To set a cooker's heat without any opening in the panel, a finger slides this part along a fixed bar, and the 6 x 3 mm magnet that it carries closes switches on a board lying 4 mm behind the panel's face. The bar is 20 x 6 mm with 2.8 mm edge radii and has its centre 9 mm in front of the panel; its two end stops are 170 mm apart, the nine positions span 152 mm, and dimples in the bar's lower edge mark them for a bought ball plunger, 4 mm in diameter and 5 long, that this part also holds. It must move easily with greasy fingers and not scrape the panel; 1,000 are needed a year.

Stops 170 mm apart and a travel of 152 leave exactly 18 mm for the rider's length, so the end positions coincide with the stops. I mill it from 6061-T6, which doesn't disturb the magnet's field. Outline and slot are cut from one side, which keeps them parallel.

The slot is 20.2 x 6.2 mm, a total play of 0.2 mm each way. The body, 31 x 15 mm with 2 mm corners, stands well out from the bar for a greasy finger.

Its back runs 1 mm off the panel. The magnet sits flush there in a 6.1 mm seat, so it is only 5 mm from the board. The wall behind the slot is 4.9 mm thick and keeps 1.9 mm under the magnet. The lower wall is 5.4 mm thick, enough for the plunger's 5 mm, and its 4.1 mm hole runs through to the slot so that the ball reaches the dimples.

The model, in build123d:

```python
"""Rider. Slides on the bar, which runs along x through its origin; y points up the panel and z out of it, toward the cook. It carries the magnet, south pole to the panel, and the ball detent."""

from build123d import *

PLATE = 3
BAR_W = 20
BAR_T = 6
BAR_R = 2.8
BAR_Z = 9
RIDER = (18, 31, 15)
SLIDE_PLAY = 0.2
RIDER_R = 2
BELOW = (Align.CENTER, Align.CENTER, Align.MAX)


def holes(plane, points, d, deep=None):
    """Holes at the points of a plane: through a sheet that lies on it, or so deep behind it."""
    with Locations(*[plane.location * Pos(*q) for q in points]):
        if deep:
            Cylinder(d / 2, deep, align=BELOW, mode=Mode.SUBTRACT)
        else:
            Cylinder(d / 2, 2 * PLATE, mode=Mode.SUBTRACT)


def upright_at(y):
    """The plane at y whose sketch axes are x and z; it faces -y, down the panel."""
    return Plane.XZ.offset(-y)


RIDER_GAP = 1
MAGNET = (6, 3)
DETENT = (4, 5, 3)
GLUE_GAP = 0.1

back = RIDER_GAP - BAR_Z
with BuildPart() as rider:
    with BuildSketch(Plane.YZ):
        with Locations((0, back + RIDER[2] / 2)):
            RectangleRounded(RIDER[1], RIDER[2], RIDER_R)
        RectangleRounded(BAR_W + SLIDE_PLAY, BAR_T + SLIDE_PLAY, BAR_R, mode=Mode.SUBTRACT)
    extrude(amount=RIDER[0] / 2, both=True)
    holes(Plane.XY.offset(back).reverse(), [(0, 0)], MAGNET[0] + GLUE_GAP, MAGNET[1])
    holes(upright_at(-RIDER[1] / 2), [(0, 0)], DETENT[0] + GLUE_GAP, RIDER[1] / 2)

result = rider.part
```
